- Joins a lift motor to the end of a drone's arm, and houses the motor's controller.
- Datum: rotor axis crossing the arm's axis. x outward, z up.
- Arm: 35 mm tube on z = 0, ending at x = −60, with a 9 mm cable inside at z = −9. An upper clamp half has its underside at z = 0.75 and M3 clearance holes at x = −77 and −66, y = ±22.5.
- Motor: 50 mm flange at z = −0.25, 30 mm spigot 1.5 long, four M3 threads on a 41 mm circle. Its wires come down at x = 31.5 with a 22 × 9 mm plug, and a 12 × 25 mm rubber seal round them closes the hole they pass.
- Controller: 32 × 56 × 15 mm at x = −10, ears 66 apart, pressed on a flat lid at z = −22.5 through a 1.5 mm thermal pad, squeezed by 0.3 mm.
- Load: 125 N up, 4.1 N m about z.
- Room: the stowed rotor axis is 80 mm above the floor.
- Spray and rinsing.
- 1,800 a year.

At 1,800 a year, one die-casting in A380 can be saddle, motor deck and controller box together. It parts at the lid's face. Walls and deck are 2.5 mm, with 1.5° of draft outside and 2° inside.

The tube lies in a half-round saddle 24 mm long. The pod's top face is 1 mm below the clamp half, so both bear on the tube and not on each other. Thrust tips the pod about the saddle. With the reactions 16 mm apart, the clamp's inner end holds about 125 × 64/16 = 500 N.

A bulkhead closes the tube's end, with a 12 mm hole for the cable. The deck has an 11 × 24 mm slot that lets the plug through. Drafted bosses take the lid's and the controller's screws. Metal from the deck down to z = −7 joins the two lid bosses at x = −51 to the block beside the saddle. Left open, the gap would be only 0.9 mm wide, and the blade of die steel in it would be too thin to last.

The round end has a radius of 46 mm, which leaves 34 mm to the floor when stowed. Powder coat keeps the spray off; threads and the tube's seat stay bare.

The model, in CadQuery:

```python
"""Pod."""

import math
import cadquery as cq

TUBE_D = 35
CLEAR = {3: 3.4, 4: 4.5, 5: 5.5}
TAP_DRILL = {3: 2.5, 4: 3.3, 5: 4.2}
PITCH = {3: 0.5, 4: 0.7, 5: 0.8}
FIT = 0.1
CAST_DRAFT = 2
LOOM_Z = -9
POD_R, POD_NECK, POD_END, POD_WALL = 46, 28, -84, 2.5
POD_DECK = -0.25
POD_RIM = -22.5
POD_TUBE_END, BULKHEAD, BULKHEAD_HOLE, SADDLE_UNDER = -60, -59, 12, -7
POD_SCREWS_X = (-77, -66)
POD_SCREWS_Y = 22.5
LID_SCREWS, LID_BOSS, LID_TAP = [(28.5, 28.5), (28.5, -28.5), (-51, 22.5), (-51, -22.5)], 8, 8
PHASE_X = 31.5
PHASE_SLOT = (11, 24)
PHASE_CORNER = 2
ESC_X = -10
ESC_PAD = (24, 50, 1.5)
PAD_SQUEEZE = 0.3
ESC_EARS, ESC_EAR, ESC_EAR_Z = 66, (10, 3), 3  # pitch of its screws; width and thickness of the ears, and their height
ESC_FLOOR = POD_RIM + ESC_PAD[2] - PAD_SQUEEZE
ESC_SEAT = ESC_FLOOR + ESC_EAR_Z + ESC_EAR[1]
BASE_PCD = 41
PILOT_D = 30
NECK_FILLET, END_FILLET = 12, 6


def sin(degrees):
    return math.sin(math.radians(degrees))


def cos(degrees):
    return math.cos(math.radians(degrees))


def tan(degrees):
    return math.tan(math.radians(degrees))


def tapped(m, depth):
    """A blind tapped hole: the thread, and the core hole three pitches deeper."""
    thread, core = m / 2, TAP_DRILL[m] / 2
    core_depth = depth + 3 * PITCH[m]
    return (
        cq.Workplane("XZ")
        .polyline([
            (0, 0),
            (thread, 0),
            (thread, depth),
            (core, depth),
            (core, core_depth),
            (0, core_depth + core / tan(59)),
        ])
        .close()
        .revolve(360, (0, 0, 0), (0, 1, 0))
    )


def pod_outline(inset=0):
    """The plan of the pod, drawn at its rim."""
    r, neck, end = POD_R - inset, POD_NECK - inset, POD_END + inset
    # centre of the fillet between the round and the neck
    fillet_y = POD_NECK + NECK_FILLET
    fillet_x = -math.sqrt((POD_R + NECK_FILLET) ** 2 - fillet_y**2)
    k = r / (POD_R + NECK_FILLET)
    corner_x, corner_y = POD_END + END_FILLET, POD_NECK - END_FILLET
    return (
        cq.Workplane("XY", origin=(0, 0, POD_RIM))
        .moveTo(corner_x, -neck)
        .lineTo(fillet_x, -neck)
        .tangentArcPoint((k * fillet_x, -k * fillet_y), relative=False)
        .threePointArc((r, 0), (k * fillet_x, k * fillet_y))
        .tangentArcPoint((fillet_x, neck), relative=False)
        .lineTo(corner_x, neck)
        .tangentArcPoint((end, corner_y), relative=False)
        .lineTo(end, -corner_y)
        .tangentArcPoint((corner_x, -neck), relative=False)
        .close()
    )


def saddle(wall=0):
    """The tube's seat up to the bulkhead; with a wall, the metal round it and under the clamp screws."""
    seat = cq.Workplane("YZ", origin=(POD_END - 1, 0, 0)).circle(TUBE_D / 2 + wall).extrude(1 - POD_END)
    if wall:
        seat = seat.union(
            cq.Workplane("XY", origin=(0, 0, SADDLE_UNDER))
            .box(-2 * POD_END, 2 * POD_R, POD_R, centered=(True, True, False))
        )
    face = cq.Plane(
        origin=(BULKHEAD + wall, 0, 0), xDir=(0, 1, 0), normal=(cos(CAST_DRAFT), 0, -sin(CAST_DRAFT))
    )
    return seat.cut(cq.Workplane(face).rect(4 * POD_R, 4 * POD_R).extrude(4 * POD_R))


ESC_HOLES = [(ESC_X, s * ESC_EARS / 2) for s in (1, -1)]


def pod_room():
    """The controller's room, and the pockets beside the tube saddle."""
    room = pod_outline(POD_WALL).extrude(POD_DECK - POD_WALL - POD_RIM, taper=CAST_DRAFT)
    room = room.cut(saddle(POD_WALL))
    for places, z in ((LID_SCREWS, POD_RIM), (ESC_HOLES, ESC_SEAT)):
        room = room.cut(
            cq.Workplane("XY", origin=(0, 0, z))
            .pushPoints(places)
            .circle(LID_BOSS / 2)
            .extrude(-POD_RIM, taper=-CAST_DRAFT)
        )
    # joins two lid bosses to the block beside the saddle: the gap is too thin for the die's steel
    return room.cut(
        cq.Workplane("XY", origin=(0, 0, SADDLE_UNDER))
        .pushPoints([(x - LID_BOSS / 2, y) for x, y in LID_SCREWS[2:]])
        .rect(LID_BOSS, LID_BOSS)
        .extrude(-SADDLE_UNDER, taper=-CAST_DRAFT)
    )


def pod_casting():
    openings = (
        cq.Sketch()
        .push([(PHASE_X, 0)])
        .rect(*PHASE_SLOT)
        .reset()
        .vertices()
        .fillet(PHASE_CORNER)
        .reset()
        .circle(PILOT_D / 2 + FIT)
        .reset()
    )
    return (
        pod_outline()
        .extrude(POD_DECK - POD_RIM, taper=CAST_DRAFT * 0.75)
        .cut(pod_room())
        .cut(saddle())
        .cut(
            cq.Workplane("XY", origin=(0, 0, POD_DECK - POD_WALL))
            .placeSketch(openings)
            .extrude(POD_WALL, taper=-CAST_DRAFT)
        )
    )


CAP_HOLES = [(x, s * POD_SCREWS_Y) for x in POD_SCREWS_X for s in (1, -1)]

pod = (
    pod_casting()
    .cut(cq.Workplane("XY").polarArray(BASE_PCD / 2, 45, 360, 4).circle(CLEAR[3] / 2).extrude(POD_RIM))
    .cut(
        cq.Workplane("YZ", origin=(POD_TUBE_END, 0, LOOM_Z))
        .circle(BULKHEAD_HOLE / 2)
        .extrude(2 * POD_WALL)
    )
    .cut(cq.Workplane("XY").pushPoints(CAP_HOLES).circle(3 / 2).extrude(SADDLE_UNDER - 2))
)
for places, z in ((LID_SCREWS, POD_RIM), (ESC_HOLES, ESC_SEAT)):
    for x, y in places:
        pod = pod.cut(tapped(3, LID_TAP).translate((x, y, z)))

result = pod
```
